The reel of a rice combine sweeps standing and fallen crop onto the knife with rows of slim fingers. Design one finger.

- It hangs on a tube 31.75 mm across, held by one M8 flange bolt, 17.9 across its flange, that passes level through the tube's axis. The finger lies under the bolt's head, against the tube.
- The tip must reach 180 to 210 below the tube's axis; lower, it comes too near the knife.
- It must spring back after its tip has been pushed 50 aside by a bank or a wad of straw.
- Neighbours are 140 apart along the tube.
- A broken one must be changed in the field with two spanners.
- The works needs 14,000 a year.

A straight 5 mm wire, clamped at the bolt, would see about 2,200 MPa when its tip moves 50 mm. It would stay bent or break. Two coils of 30 mm mean diameter just below the tube share the bend. The same push then takes about 50 N, and the stress stays below 800 MPa, in the coils as in the neck under the bolt's head. Spring steel stands that.

All of it is one bent wire. The top is an open eye of 8.2 mm for the M8 bolt, so the finger needs no bracket and comes off with one nut. The neck is 38 long and puts the coils 4.6 mm clear under the tube.

The leg drops 65 mm, bends back by 20° on a 60 radius and runs on for 70. The tip ends 189 below the tube's axis. The bend lets it draw out of the crop without lifting stems.

The model, in FreeCAD:

```python
"""Tine."""

import math
import FreeCAD as App
import Part
from FreeCAD import Vector


def span(middle, size):
    return middle - size / 2, middle + size / 2


def polar(radius, degrees, centre=(0, 0)):
    return centre[0] + radius * math.cos(math.radians(degrees)), centre[1] + radius * math.sin(math.radians(degrees))


X, Y, Z = Vector(1, 0, 0), Vector(0, 1, 0), Vector(0, 0, 1)
TINE_D = 5
TINE_EYE, TINE_COIL, TINE_BEND, TINE_RUNS = 6.6, (15, 2, 5.5), (20, 60), (8, 38, 65, 70)  # radius; radius, turns, pitch; angle, radius; the straights between


def make_tine():
    """Spring wire: an eye for its bolt, two coils under the tube, and the leg.

    The origin is the eye's centre, level with the tube's axis and 18.4 in front of it; x runs along the tube, y forward, z up.
    """
    (tail, neck, upper, lower), (r, turns, pitch), (angle, knee) = TINE_RUNS, TINE_COIL, TINE_BEND

    def straight(start, way, length):
        return Part.makeCylinder(TINE_D / 2, length, start, way)

    def bend(start, centre, axis, degrees):
        disc = Part.Face(Part.Wire(Part.makeCircle(TINE_D / 2, start, Z)))
        return disc.revolve(centre, axis, degrees)

    eye = [
        straight(Vector(-TINE_EYE, 0, -tail), Z, tail),
        bend(Vector(-TINE_EYE, 0, 0), Vector(0, 0, 0), Y, 180),
        straight(Vector(TINE_EYE, 0, -neck), Z, neck),
    ]

    shift = TINE_EYE + turns * pitch
    leg_end = Vector(shift, 0, -neck - upper)
    bend_end = leg_end + Vector(0, *polar(knee, -angle, (-knee, 0)))
    leg = [
        straight(leg_end, Z, upper),
        bend(leg_end, leg_end - Y * knee, -X, angle),
        straight(bend_end, Vector(0, *polar(1, -90 - angle)), lower),
    ]

    # the coils are drawn as a plain ring
    inner, outer = span(r, TINE_D + 0.1)
    low, high = TINE_EYE - TINE_D / 2 - 0.05, shift + TINE_D / 2 + 0.05
    base = Vector(low, -r, -neck)
    ring = Part.makeCylinder(outer, high - low, base, X).cut(Part.makeCylinder(inner, high - low, base, X))
    ring = ring.makeFillet(2, [e for e in ring.Edges if isinstance(e.Curve, Part.Circle)])

    return ring.multiFuse(eye + leg).removeSplitter()


result = make_tine()
Part.show(result)
```
